This open jar holds 200 mL of staining reagent and a rack of slides on a laboratory bench. The rack stands on its floor, measures 88 x 34 mm in plan, weighs 1.5 N when full and displaces 64 mL; the liquid must stay 10 mm below the brim. The rack's handle ends 107.5 mm above the floor, and the lid leaves 16 mm of room above the rim. The lid rests on the rim, which has to fit between nibs 102.4 x 48.4 mm apart and a lip that measures 98 x 44 mm at rim level and 95 x 41 mm at 1.8 mm below it. Reagents are water, ethanol and xylene at up to 85 °C. We need 50,000 a year.

The handle fixes the depth. With the rim 93.5 mm above the floor, the handle stands 14 mm proud and clears the lid by 2 mm. The floor is 91 x 37 mm inside, 1.5 mm clear of the rack on each side. Reagent and rack together make 264 mL; over about 35 cm² that is 75 mm deep, so 18 mm of freeboard remains.

I choose acetal, which bears these reagents, and injection moulding. Walls are 1.5 mm and lean about 1 degree to release from the deep core. The mouth flares to 99 x 45 mm over the top 2.8 mm, which leads the rack in and clears the lid's lip. The rim outside is 101.4 x 47.4 mm, 0.5 mm inside the nibs.

The sprue enters at the middle of the base. Its pad ends 0.4 mm above the bench, because a foot ring 1 mm high carries the jar.

The model, in CadQuery:

```python
"""Jar. Heights count from the bench, 2.5 mm below the floor that the rack stands on."""

from math import radians, tan
import cadquery as cq

wall, blend = 1.5, 0.5  # wall of jar and lid, and their inside radii
corner, draft_angle = 4, 0.5
jar_len = 97
jar_wid = 43
jar_high = 96
jar_taper = 1.5  # a side, from the rim to the base
rim_out, rim_high, rim_land, rim_corner, rim_round = 2.2, 2.3, 1.2, 3.5, 0.4
rim_blend = 1.3  # under the rim
flare_deep = 2.8
foot_high, foot_in, foot_wid, foot_draft = 1, 1.6, 0.9, 2  # ring under the base
floor_top = foot_high + wall
pad_d, pad_z = 5, 0.4  # gate pad under the floor
pit_d, drill_point = 2, 118  # left in the pad where the sprue is trimmed, short of the floor
pit_deep = pit_d / 2 / tan(radians(drill_point / 2))


def outline(z, out, radius):
    """The jar's plan at height z, grown by out on each side."""
    plan = cq.Sketch().rect(jar_len + 2 * out, jar_wid + 2 * out).vertices().fillet(radius)
    return plan.moved(cq.Location(cq.Vector(0, 0, z)))


rim_z, base = jar_high - rim_high, -jar_taper
jar = (
    cq.Workplane("XY")
    .placeSketch(
        outline(foot_high, base, corner),
        outline(rim_z - rim_blend, 0, corner),
        outline(rim_z, rim_blend, corner),
    )
    .loft(ruled=True)
)
rim = (
    cq.Workplane("XY")
    .placeSketch(outline(rim_z, rim_out, rim_corner))
    .extrude(rim_high, taper=2 * draft_angle)
)
# Room for the reagent, flared at the mouth to lead the rack in
room = (
    cq.Workplane("XY")
    .placeSketch(
        outline(floor_top, base - wall, corner - wall),
        outline(jar_high - flare_deep, -wall, corner - wall),
        outline(jar_high, rim_out - rim_land, rim_corner - rim_land),
    )
    .loft(ruled=True)
)
jar = jar.union(rim).cut(room)
jar = jar.edges().filter(lambda e: abs(e.Center().z - floor_top) < 1e-4).fillet(blend)
jar = jar.faces("<Z").edges().fillet(wall)
jar = jar.newObject(jar.faces(">Z").val().outerWire().Edges()).fillet(rim_round)

# Foot ring, and the gate pad inside it
under = cq.Plane(origin=(0, 0, foot_high), xDir=(1, 0, 0), normal=(0, 0, -1))
foot = (
    cq.Workplane(under)
    .placeSketch(outline(0, base - foot_in, corner - foot_in))
    .extrude(foot_high, taper=foot_draft)
)
foot_room = (
    cq.Workplane(under)
    .placeSketch(outline(0, base - foot_in - foot_wid, corner - foot_in - foot_wid))
    .extrude(foot_high, taper=-foot_draft)
)
jar = jar.union(foot).cut(foot_room)
jar = (
    jar.faces()
    .filter(lambda f: abs(f.Center().z - foot_high) < 1e-4)
    .sort(lambda f: f.Area())[-1]
    .edges()
    .fillet(blend)
)
pad_at = cq.Vector(0, 0, pad_z)
jar = jar.union(cq.Workplane(obj=cq.Solid.makeCone(pad_d / 3, pad_d / 2, foot_high - pad_z, pad_at)))
jar = jar.cut(cq.Workplane(obj=cq.Solid.makeCone(pit_d / 2, 0, pit_deep, pad_at)))

result = jar
```
